A robot's battery slides in from the rear and plugs itself in. Design its carrier. The datum is the surface the battery stands on, midway between four M6 supports at x ±105, y ±44 mm; +y points inward.

- Battery: 11.5 kg, 302 mm wide, from y -90 to +71, on 4 mm runners at x ±136.
- Socket: bolted at y 78 by two M4 screws 54 mm apart; middle at x -80, 26 mm up; its mouth is 36 x 20 mm. Pushing home takes up to 200 N.
- Battery's ears: two M5 screws at x ±166, 61 mm up.
- Door magnets: four, at x ±164, 21 and 101 mm up, about y -97, turned 9.5° to the door's curve.
- Fuses below, their middles within 160 x 116 mm about the datum, must be reachable with the battery out.
- Posts stand at x ±158, y -68 to -80.
- 500 a year.

All these faces can be bent from one blank, so I laser-cut 3 mm mild steel, fold it and powder coat it. Nothing is welded, and the holes keep their places.

The side walls stand 304 mm apart and guide the battery with 1 mm at each side, so its plug arrives in front of the socket. Outside they measure 310 mm and pass the posts by 3 mm. They are low at the inner end and rise toward the rear, where tabs fold outward: one each side for the ears, with clinch nuts, and two each side for the magnets, angled to the door.

An inner flange, 289 mm wide, carries the socket. Even if only 100 mm of its width worked, 200 N would give 200 x 27.5 / (100 x 3² / 6) = 37 MPa.

A 170 x 118 mm window in the floor opens the way to the fuses. It leaves floor under both runners and round the four supports. The runners hold the battery 4 mm up, just over the supports' screw heads.

The part in CadQuery (millimetres):

```python
"""Battery tray, drawn where it sits in the robot: the origin lies on the ground under the robot's middle, and the brief's datum is at (0, -324, 114)."""

import math
import cadquery as cq

HALF_W, HALF_L = 350, 447
END_R = 1000
CLEARANCE = 25  # floor to underside
DRAFT = 1  # lean of the walls
WALL = 3  # formed ABS covers
COVER_INSET = WALL + 0.5  # the end covers lie under the shell
DECK_Z = 294
MAGNET_X, MAGNET_ZS = 164, (135, 215)
SHEET_T, SHEET_BEND = 3, 3
TRAY_Z, TRAY_W, TRAY_LOW = 111, 307, 150  # underside, between the walls' middles, height of the low walls
PILLAR_X, PILLAR_YS = 105, (280, 368)
MAST_Y, MAST_TOP = (388, 408), 228
BATTERY_TRAY_Y, TRAY_LIP_Z, TRAY_TAB_X, LOCK_X, LOCK_Z, LOCK_H, LOCK_EDGE = 252, 162, 170, 166, 175, 26, 7.5
FUSE_WINDOW, FUSE_WINDOW_Y = (170, 118), -325  # fuse and contactors are reached through it once the battery is out
SOCKET_X = -80
SOCKET_Z = 140
SOCKET_BOLTS = 54
SOCKET_MOUTH = (36, 20)
PASS = {3: 3.4, 4: 4.5, 5: 5.5, 6: 6.6, 8: 9, 10: 11}  # clearance holes, ISO 273
CLINCH = {4: (5.4, 7.9), 5: (6.4, 8.7)}  # self-clinching nuts: shank, body


def rounded(corners):
    """A sketch through (x, y, corner radius)."""
    points = [c[:2] for c in corners]
    outline = cq.Sketch().polygon(points + points[:1])
    for x, y, radius in corners:
        if radius:
            outline.reset().vertices(cq.selectors.NearestToPointSelector((x, y, 0))).fillet(radius)
    return outline.reset()


def bent(points, thickness, radius):
    """The section of a bent sheet along its centre line."""
    points = [cq.Vector(*p) for p in points]
    normals = [cq.Vector(a.y - b.y, b.x - a.x, 0).normalized() for a, b in zip(points, points[1:])]
    left, right = [], []
    for p, n, m in zip(points, normals[:1] + normals, normals + normals[-1:]):
        out = (n + m) * (thickness / 2 / (1 + n.dot(m)))
        turn = n.cross(m).z
        inner, outer = (radius, radius + thickness) if turn else (0, 0)
        a, b = p + out, p - out
        left.append((a.x, a.y, inner if turn > 0 else outer))
        right.append((b.x, b.y, outer if turn > 0 else inner))
    return rounded(right + left[::-1])


SIDES = (-1, 1)  # left, right
PILLAR_SPOTS = [(s * PILLAR_X, -y) for y in PILLAR_YS for s in SIDES]


def lean(z):
    return (z - CLEARANCE) * math.tan(math.radians(DRAFT))


def on_end(x, z, inset):
    """On the bowed rear end, inset under the shell's skin: its normal points outward."""
    r = END_R - inset - lean(z)
    out = cq.Vector(x, -math.sqrt(r * r - x * x), 0)
    return cq.Plane(
        origin=out + cq.Vector(0, END_R - HALF_L, z),
        xDir=cq.Vector(-out.y, out.x, 0),
        normal=out + cq.Vector(0, 0, r * math.tan(math.radians(DRAFT))),
    )


def tray(wall_outline, pillar_spots):
    """A tray at the rear: a floor with holes for its pillars, and two walls of that outline (y, z, radius)."""
    half = [(TRAY_W / 2, DECK_Z), (TRAY_W / 2, TRAY_Z + SHEET_T / 2)]
    section = bent(half + [(-x, z) for x, z in half[::-1]], SHEET_T, SHEET_BEND)
    walls = cq.Workplane("YZ").placeSketch(rounded(wall_outline)).extrude(HALF_W, both=True)
    holes = (
        cq.Workplane("XY", origin=(0, 0, TRAY_Z))
        .pushPoints(pillar_spots)
        .circle(PASS[6] / 2)
        .extrude(SHEET_T)
    )
    return cq.Workplane("XZ").placeSketch(section).extrude(HALF_L).intersect(walls).cut(holes)


def upright(y, way, top):
    """A flange bent up from a tray's floor, where that ends at y."""
    middle = y + way * (SHEET_BEND + SHEET_T / 2)
    floor = TRAY_Z + SHEET_T / 2
    return (
        cq.Workplane("YZ")
        .placeSketch(bent([(y - way, floor), (middle, floor), (middle, top)], SHEET_T, SHEET_BEND))
        .extrude(TRAY_W / 2 - 3 * SHEET_T, both=True)
        .edges("|Y and >Z")
        .fillet(5)
    )


def magnet_plane(side, z):
    return on_end(side * MAGNET_X, z, COVER_INSET + WALL + 0.2)  # on a film of adhesive


near, far, wall = -BATTERY_TRAY_Y, -MAST_Y[1], TRAY_W / 2
pan = tray(
    [
        (near, TRAY_Z - 1, 0),
        (near, TRAY_LOW, 5),
        (-MAST_Y[0] + 70, TRAY_LOW, 20),
        (-MAST_Y[0], MAST_TOP, 10),
        (far, MAST_TOP, 3),
        (far, TRAY_Z - 1, 0),
    ],
    PILLAR_SPOTS,
).union(upright(near, 1, TRAY_LIP_Z))

tabs = [(LOCK_Z, LOCK_H, (wall, far - SHEET_BEND - SHEET_T / 2), LOCK_X + LOCK_EDGE, 0)]  # the battery's ears are screwed to these
for z in MAGNET_ZS:  # the door's magnets stick to these
    face = magnet_plane(1, z)
    middle = face.origin - face.zDir * (3.15 + SHEET_T / 2)
    slope = face.xDir.y / face.xDir.x
    tabs.append((z, 18, (wall, middle.y - (middle.x - wall) * slope), TRAY_TAB_X, slope))
for z, height, (x, y), end, slope in tabs:
    tab = (
        cq.Workplane("XY", origin=(0, 0, z))
        .placeSketch(bent([(x, far + 1), (x, y), (end, y + (end - x) * slope)], SHEET_T, SHEET_BEND))
        .extrude(height / 2, both=True)
    )
    pan = pan.union(tab).union(tab.mirror("YZ"))

fuse_window = (
    cq.Workplane("XY", origin=(0, FUSE_WINDOW_Y, TRAY_Z))
    .rect(*FUSE_WINDOW)
    .extrude(SHEET_T)
    .edges("|Z")
    .fillet(10)
)
socket = cq.Workplane("XZ", origin=(SOCKET_X, near, SOCKET_Z))
socket_mouth = socket.rect(*SOCKET_MOUTH).extrude(-10).edges("|Y").fillet(3)
socket_bolts = socket.rarray(SOCKET_BOLTS, 1, 2, 1).circle(CLINCH[4][0] / 2).extrude(-10)
lock_holes = (
    cq.Workplane("XZ", origin=(0, far, 0))
    .pushPoints([(s * LOCK_X, LOCK_Z) for s in SIDES])
    .circle(CLINCH[5][0] / 2)
    .extrude(10)
)

result = pan.cut(fuse_window).cut(socket_mouth).cut(socket_bolts).cut(lock_holes)
```
